At each end of a hoist's lift, a disc on the chain pushes up a 16 mm foot under the housing, and this part carries that 1.5 mm stroke through a seal to a small switch. Heights above the housing's lower face: a bronze bush of 4 mm bore from 4 to 12, an O-ring of 4 mm bore up to 14.5, a 4.2 mm hole up to an inner floor at 16 from which the part hangs at rest, and the switch's button at 19.0, to be pressed by 0.9. The foot has an M3 thread, reaches from 4.5 mm below its stopping face to 2 above, and must be adjustable by 0.7 mm each way and locked. A spring returns it with 5 to 8 N in wet, dusty air; 4,000 a year.

The pin slides in bronze and through an O-ring, in the wet, so I turn it from stainless 303, which also cuts freely. Its 3.96 mm shank runs in the 4 mm bush. A groove 3.2 mm across, 17.5 mm above the foot's stopping face, takes an E-clip that hangs on the inner floor. The top is at 19.9, so it begins 0.6 mm below the button and presses it by 0.9 at the end of the stroke.

Below, an M3 thread runs from 3.8 mm under that face to 2.7 above it, and a shoulder follows at 3.5. With the foot screwed fully up, the thread's end is just flush, so the chain's disc always meets the foot. With the foot's hub at its highest, 0.8 mm remains to the shoulder. A slot 0.5 mm wide in the threaded end lets a screwdriver hold the pin while its nut is locked. The top has a 0.3 mm chamfer, which leads the pin into its bush and O-ring from below.

The model, in CadQuery:

```python
"""Limit plunger. z = 0 is the face of its foot that stops on the housing."""

import cadquery as cq

SLIDE = 0.04  # a shaft under its hole
PLUNGER_D = 4
PLUNGER_PAD, PLUNGER_TOP, PLUNGER_STROKE, PLUNGER_FOOT = -67, -48.6, 1.5, 4.5  # the foot stops on the pad; it is screwed along its plunger until that is 0.4 past the switch's click, and locked
FOOT_HUB = (5.8, 2)
FOOT_SETTING = 0.7
PLUNGER_THREAD, PLUNGER_SLOT = 3, (0.5, 1)  # M3, with a slot by which a screwdriver holds it
PLUNGER_POCKET, PLUNGER_BUSH, PLUNGER_LIP = (8.2, 4), (6, 8), (4.2, 1.5)  # diameter and length of the spring's pocket, the bush, and the hole above the O-ring
PLUNGER_GLAND = 2.5
PLUNGER_BUSH_Z = PLUNGER_PAD + PLUNGER_POCKET[1]
PLUNGER_LIP_Z = PLUNGER_BUSH_Z + PLUNGER_BUSH[1] + PLUNGER_GLAND
PLUNGER_FLOOR = PLUNGER_LIP_Z + PLUNGER_LIP[1]

PLUNGER_THREAD_Z = (FOOT_SETTING - PLUNGER_FOOT, FOOT_HUB[1] + FOOT_SETTING + 0.8)

groove, top = (z - PLUNGER_PAD + PLUNGER_STROKE for z in (PLUNGER_FLOOR, PLUNGER_TOP))
(start, shoulder), (width, depth) = PLUNGER_THREAD_Z, PLUNGER_SLOT
edge = 0.3
thread_r, shaft_r, groove_r = PLUNGER_THREAD / 2, (PLUNGER_D - SLIDE) / 2, 3.2 / 2

# half section, as (radius, z)
profile = [
    (0, start),
    (thread_r - edge, start),
    (thread_r, start + edge),
    (thread_r, shoulder),
    (shaft_r - 0.4, shoulder),  # lead-in
    (shaft_r, shoulder + 1.1),
    (shaft_r, groove),
    (groove_r, groove),
    (groove_r, groove + 0.65),
    (shaft_r, groove + 0.65),
    (shaft_r, top - edge),
    (shaft_r - edge, top),
    (0, top),
]
plunger = cq.Workplane("XZ").polyline(profile).close().revolve(360, (0, 0, 0), (0, 1, 0))

# screwdriver slot
slot = (
    cq.Workplane("XY", origin=(0, 0, start))
    .rect(2 * PLUNGER_D, width)
    .extrude(depth)
)

result = plunger.cut(slot)
```
